Wheel rim for a 6 kg robot on asphalt and building sites; 120 a year, and no moulds. Datum: the wheel's axis and the tyre's mid-plane, outboard positive, mm.
- Tyre: 185 × 40, filled with a foam ring 23 wide. Bead bore 126, beads 1.8 thick, outer faces at ±15.5. It must not creep round, and must be replaceable without glue.
- Outboard bead: held by a separate ring with a spigot 113 across and 3 long, bore 110, and four 2.9 × 13 tapping screws on a 119 circle that reach 10 deep.
- Hub: face at +0.5, 56 across, spigot 9.8 × 2. M3 threads in the centre and in a cross on 24 and 48 circles, 5.5 deep, for screws 10 long.
- Loads: 130 N radial, 1.2 N m.

I sinter it in PA12 with the axis upright, so that it comes out round; that needs no mould.

The tyre can't be glued, so its beads are clamped. Behind each bead stands a rib 2 mm high, with its face at ±14. That leaves 1.5 mm for a bead of 1.8, which squeezes it by 0.3. The inboard bead is trapped by a fixed lip 134 across. The outboard side is open: the tyre slides on there, its inner bead stretching over the ribs. The foam lies between the ribs.

The web is 5 mm thick, so the hub's screws reach 5 mm into its 5.5 mm of thread. Nine triangular windows lighten it between the screws and the barrel.

The barrel is 3 mm thick inboard but 8 outboard, where the ring's screws need flesh round their 2.3 mm pilots. A recess 113.6 across centres the ring, and a 10.1 mm hole centres the rim on the hub.

The model, in build123d:

```python
"""Rim."""

from build123d import *

INSERT_W = 23
BEAD_R, BEAD_Z = 63, 15.5  # the bead's bore, and its outer face from the tyre's middle
BEAD_RIB, BEAD_SET = 2, 1.5  # height of the rim's rib behind each bead, and the bead's thickness when clamped
RIM_D, RIM_LIP, DISH_D = 134, 3, 110
WEB_Z, WEB_T = 0.5, 5  # the web's inner face from the tyre's middle
WINDOWS, WINDOW_RADII, WINDOW_W, WINDOW_PHASE = 9, (32, 50), 13, 18
HUB_SCREW_RADII = (12, 24)
RING_SCREW_R, RING_PHASE = 59.5, -30
RING_SPIGOT = 113  # centres the bead ring in the rim
SPIGOT_D = 9.8
SPIGOT_L = 2
M3_CLEAR = 3.4
PILOT = 2.3
END_CHAMFER, GAP = 0.5, 0.3  # the gap is the play against one sintered face; two have twice as much
HUB_SCREWS = [p for r in HUB_SCREW_RADII for p in ((r, 0), (0, r), (-r, 0), (0, -r))]
UP = (Align.CENTER, Align.CENTER, Align.MIN)
CUT = Mode.SUBTRACT
Z = Vector(0, 0, 1)


def facing(point, way, x_dir=None):
    """A place whose z points that way."""
    return Location(Plane(origin=point, x_dir=x_dir, z_dir=way))


def barrel(d, z0, z1, mode=Mode.ADD):
    with Locations((0, 0, z0)):
        Cylinder(d / 2, z1 - z0, align=UP, mode=mode)


def lead_in(d, z, way=Z):
    """Chamfers the mouth of a bore that runs that way from z."""
    with Locations(facing((0, 0, z), way)):
        Cone(d / 2 + END_CHAMFER, d / 2, END_CHAMFER, align=UP, mode=CUT)


def turned(*outline, mode=Mode.ADD):
    """Revolves an outline of (radius, z) about z."""
    add(Solid.revolve(Face(Wire.make_polygon([(r, 0, z) for r, z in outline])), 360, Axis.Z), mode=mode)


RING_SCREWS = [Rot(0, 0, RING_PHASE + 90 * k) * Pos(RING_SCREW_R, 0, 0) for k in range(4)]

dish, web = DISH_D / 2, WEB_Z + WEB_T
with BuildPart() as rim:
    turned((0, WEB_Z), (BEAD_R - 6, WEB_Z), (BEAD_R - 3, WEB_Z - 3), (BEAD_R - 3, -BEAD_Z - RIM_LIP), (RIM_D / 2, -BEAD_Z - RIM_LIP), (RIM_D / 2, -BEAD_Z),
           (BEAD_R, -BEAD_Z), (BEAD_R, BEAD_Z), (dish, BEAD_Z), (dish - 2, web), (0, web))
    for s in (-1, 1):  # each bead is clamped against one of these ribs
        turned((BEAD_R, s * INSERT_W / 2), (BEAD_R + BEAD_RIB, s * INSERT_W / 2), (BEAD_R + BEAD_RIB, s * (BEAD_Z - BEAD_SET)), (BEAD_R, s * (BEAD_Z - BEAD_SET)))
    barrel(RING_SPIGOT + 2 * GAP, BEAD_Z - RIM_LIP - GAP, BEAD_Z, CUT)
    barrel(SPIGOT_D + GAP, WEB_Z, WEB_Z + SPIGOT_L + GAP, CUT)
    lead_in(SPIGOT_D + GAP, WEB_Z)
    with BuildSketch(Plane.XY.offset(WEB_Z)):
        with PolarLocations(0, WINDOWS, WINDOW_PHASE):
            Polygon((WINDOW_RADII[0], 0), (WINDOW_RADII[1], -WINDOW_W / 2), (WINDOW_RADII[1], WINDOW_W / 2), align=None)
        with Locations((0, 0), *HUB_SCREWS):
            Circle(M3_CLEAR / 2)
    extrude(amount=WEB_T, mode=CUT)
    with Locations(*RING_SCREWS):
        barrel(PILOT, BEAD_Z - 12, BEAD_Z, CUT)

result = rim.part
```
